Foot of a hydraulic motor that drives a paint pump hung below it. Heights are from the mounting face, angles from the right-hand side.
- Cart plate: four M10 bolts, 188.4 mm square.
- On top, at 193 mm: a 111 mm square housing. Its 98.9 mm spigot reaches 13 mm down and carries a 2.65 mm O-ring in a 94.8 mm groove.
- Four 5/8-18 tie rods, 88.9 mm square, parallel to the bolts', ending at 156 mm; 31.5 kN each. Jam nuts, 23.8 mm across flats, go on from below.
- Pump: three 5/8-11 rods from below, 205 mm circle, at 60°, 180° and 300°; 10.9 kN each, reversing every second.
- Drip pan inside: 127 mm across, 136 mm at its floor, up to 150 mm high. Three 15 mm tabs seat at 12 mm; 1/4-20 screws, 162 mm circle, same angles.
- Earth lug outside: 1/4-20 stud, 16 mm washer.
- Outdoors. Keep it light. 600 a year.

The base must carry a reversing thrust from three pump rods up to four tie rods, and stay light. I make it a bell in A356, sand cast, with 12 mm walls and 1 degree of draft, then milled, drilled and painted.

The deck is 25 mm thick and gives the tie rods 23 mm of thread: 31.5 kN over half of π × 15.9 × 23 mm is 55 MPa in shear. The pump rods get 28 mm of thread in 25 mm wide ribs that run up the inside wall; their shear is 16 MPa. Smaller ribs carry the pan's screws.

The mounting bolts stand close to the skirt, so four flutes make room for their heads. Ribs behind the flutes keep about 6.5 mm of metal there. The earth lug's hole is 16 mm deep, more than the wall, so it runs into the rib above a pump rod. Mask this hole and its 17 mm seat before painting: the earth needs bare metal. The top bore is 99 mm, with a chamfer that leads the O-ring in.

The model, in CadQuery:

```python
"""Base."""

from math import radians, tan
import cadquery as cq


class Thread:
    def __init__(self, d, pitch, drill):
        self.d, self.pitch, self.drill = d, pitch, drill


INCH = 25.4
EDGE = 1  # the usual chamfer
UNC_1_4 = Thread(6.35, INCH / 20, 5.1)
UNC_5_8 = Thread(15.875, INCH / 11, 13.5)
UNF_5_8 = Thread(15.875, INCH / 18, 14.5)
FLANGE_D, FLANGE_H, MOUNT_PITCH, MOUNT_D = 287.2, 12, 188.4, 11.1
SKIRT_R, SKIRT_H, SKIRT_DRAFT = 127, 110, 1.8  # 1 degree of draft
CONE_R, CONE_Z, NECK_R, NECK_Z = 109.5, 112, 91.5, 181
SKIRT, CONE = (SKIRT_R + SKIRT_DRAFT, FLANGE_H, SKIRT_R, SKIRT_H), (CONE_R, CONE_Z, NECK_R, NECK_Z)
DECK_R, DECK_Z, PAD, BASE_H = 88, 186, 125, 193
FLUTE_R, FLUTE_DEPTH = 12, 8.5
BACKING_R = 18.5  # ribs behind the flutes
WALL, CEILING_Z, BASE_BORE, NUT_SEAT_D, NUT_SEAT_Z = 12, 168, 99, 33, 170
PUMP_CIRCLE, PUMP_DEPTH, BOSS_R, BOSS_TURN = 205, 28, 12.5, 60  # bosses for the pump's rods
PAN_CIRCLE, PAN_Z, PAN_TAP_DEPTH, RIB_R, TAB_SEAT_D = 162, 12, 13, 6.5, 18  # ribs that carry the pan
LUG_X, LUG_Y, LUG_Z, LUG_SEAT_D, LUG_TAP_DEPTH = 58, 109, 50, 17, 16
TIE_PITCH = 88.9


def circle_of(d, turn, count=3):
    """Places, evenly spaced on a circle."""
    return [
        cq.Location((0, 0, 0), (0, 0, 1), turn + 360 / count * n) * cq.Location((d / 2, 0, 0))
        for n in range(count)
    ]


def square_of(pitch):
    """Four points at the corners of a square."""
    return [(x * pitch / 2, y * pitch / 2) for x in (-1, 1) for y in (-1, 1)]


TIES = square_of(TIE_PITCH)
MOUNTS = square_of(MOUNT_PITCH)


def turned(*points):
    """Revolves a half section, given as (diameter, z), about the z axis."""
    section = cq.Workplane("XZ").polyline([(d / 2, z) for d, z in points]).close()
    return section.revolve(360, (0, 0, 0), (0, 1, 0))


def bore(places, d, z0, z1):
    return cq.Workplane("XY", origin=(0, 0, z0)).pushPoints(places).circle(d / 2).extrude(z1 - z0)


def point(d):
    """The length of a drill's point: 140 degrees."""
    return d / 2 * tan(radians(20))


def drill_depth(thread, depth):
    return round(depth + 2 * thread.pitch, 1)


def tapped(places, thread, depth, z):
    """Tapped holes that go up from z."""
    bottom = z + drill_depth(thread, depth)
    hole = turned(
        (0, z),
        (thread.d, z),
        (thread.d, z + depth),
        (thread.drill, z + depth),
        (thread.drill, bottom),
        (0, bottom + point(thread.drill)),
    ).val()
    return cq.Workplane("XY").pushPoints(places).eachpoint(lambda place: hole.moved(place))


def flutes(r0, z0, r1, z1, radius, below=0, above=0):
    """Four bars with draft that follow the base's wall from (r0, z0) to (r1, z1), on the axes of the flutes."""
    start, end = [cq.Vector(r + FLUTE_R - FLUTE_DEPTH, 0, z) for r, z in ((r0, z0), (r1, z1))]
    slope = (end - start) * (1 / (z1 - z0))
    bar = cq.Solid.makeLoft([
        cq.Wire.makeCircle(radius - 0.4, start - slope * below, cq.Vector(0, 0, 1)),
        cq.Wire.makeCircle(radius + 0.4, end + slope * above, cq.Vector(0, 0, 1)),
    ])
    return cq.Workplane("XY").pushPoints(circle_of(0, 45, 4)).eachpoint(lambda place: bar.moved(place))


def make_base_hollow():
    mouth = (
        cq.Sketch()
        .push([cq.Location((0, 0, 0), (0, 0, 1), BOSS_TURN)])
        .circle(SKIRT[0] - WALL)
        .push(circle_of(2 * (SKIRT[0] + FLUTE_R - FLUTE_DEPTH), 45, 4))
        .circle(BACKING_R, mode="s")
        .push(circle_of(PUMP_CIRCLE + 20, BOSS_TURN))
        .slot(20, 2 * BOSS_R, mode="s")
        .push(circle_of(PAN_CIRCLE + 20, BOSS_TURN))
        .slot(20, 2 * RIB_R, mode="s")
        .reset()
        .vertices()
        .filter(lambda v: v.Center().Length > SKIRT[0] - WALL - 0.1)
        .fillet(4)
    )
    section = (
        cq.Sketch()
        .polygon([(0, 0), (SKIRT_R, 0), (SKIRT_R, SKIRT_H - WALL), (CONE_R + 3 - WALL, CONE_Z - WALL),
                  (NECK_R + 3 - WALL, CEILING_Z), (0, CEILING_Z), (0, 0)])
        .vertices()
        .filter(lambda v: 1 < v.X < CONE_R)
        .fillet(6)
    )
    core = cq.Workplane("XZ").placeSketch(section).revolve(360, (0, 0, 0), (0, 1, 0))
    return (
        cq.Workplane("XY")
        .placeSketch(mouth)
        .extrude(CEILING_Z + 1, taper=1)
        .intersect(core)
        .cut(flutes(*CONE, BACKING_R, below=WALL + 4))
    )


def make_base_outside():
    section = (
        cq.Sketch()
        .polygon([(0, FLANGE_H), SKIRT[:2], SKIRT[2:], CONE[:2], CONE[2:], (DECK_R, DECK_Z), (0, DECK_Z),
                  (0, FLANGE_H)])
        .vertices()
        .filter(lambda v: v.X > 1 and v.Y > FLANGE_H + 1)
        .fillet(2)
    )
    pad_h = BASE_H - DECK_Z + 3
    pad_foot = PAD + 2 * pad_h * tan(radians(40))
    pad = (
        cq.Workplane("XY", origin=(0, 0, BASE_H - pad_h))
        .rect(pad_foot, pad_foot)
        .workplane(offset=pad_h)
        .rect(PAD, PAD)
        .loft()
    )
    return (
        cq.Workplane("XZ")
        .placeSketch(section)
        .revolve(360, (0, 0, 0), (0, 1, 0))
        .union(pad)
        .cut(flutes(*SKIRT, FLUTE_R, above=2))
        .cut(flutes(*CONE, FLUTE_R, above=BASE_H - NECK_Z))
        .union(turned((0, 0), (FLANGE_D, 0), (FLANGE_D - 0.6, FLANGE_H), (0, FLANGE_H)))
    )


lug = cq.Workplane("XZ", origin=(LUG_X, LUG_Y, LUG_Z))

base = (
    make_base_outside()
    .cut(make_base_hollow())
    .cut(turned((0, CEILING_Z), (BASE_BORE, CEILING_Z), (BASE_BORE, BASE_H - EDGE),
                (BASE_BORE + 2 * EDGE, BASE_H), (0, BASE_H)))
    .cut(bore(MOUNTS, MOUNT_D, 0, FLANGE_H))
    .cut(bore(TIES, UNF_5_8.d, CEILING_Z, BASE_H))
    .cut(bore(TIES, NUT_SEAT_D, 0, NUT_SEAT_Z))
    .cut(tapped(circle_of(PUMP_CIRCLE, BOSS_TURN), UNC_5_8, PUMP_DEPTH, 0))
    .cut(bore(circle_of(PAN_CIRCLE, BOSS_TURN), TAB_SEAT_D, 0, PAN_Z))
    .cut(tapped(circle_of(PAN_CIRCLE, BOSS_TURN), UNC_1_4, PAN_TAP_DEPTH, PAN_Z))
    .cut(lug.circle(LUG_SEAT_D / 2).extrude(-20))
    .cut(lug.circle(UNC_1_4.d / 2).extrude(LUG_TAP_DEPTH))
)

result = base
```
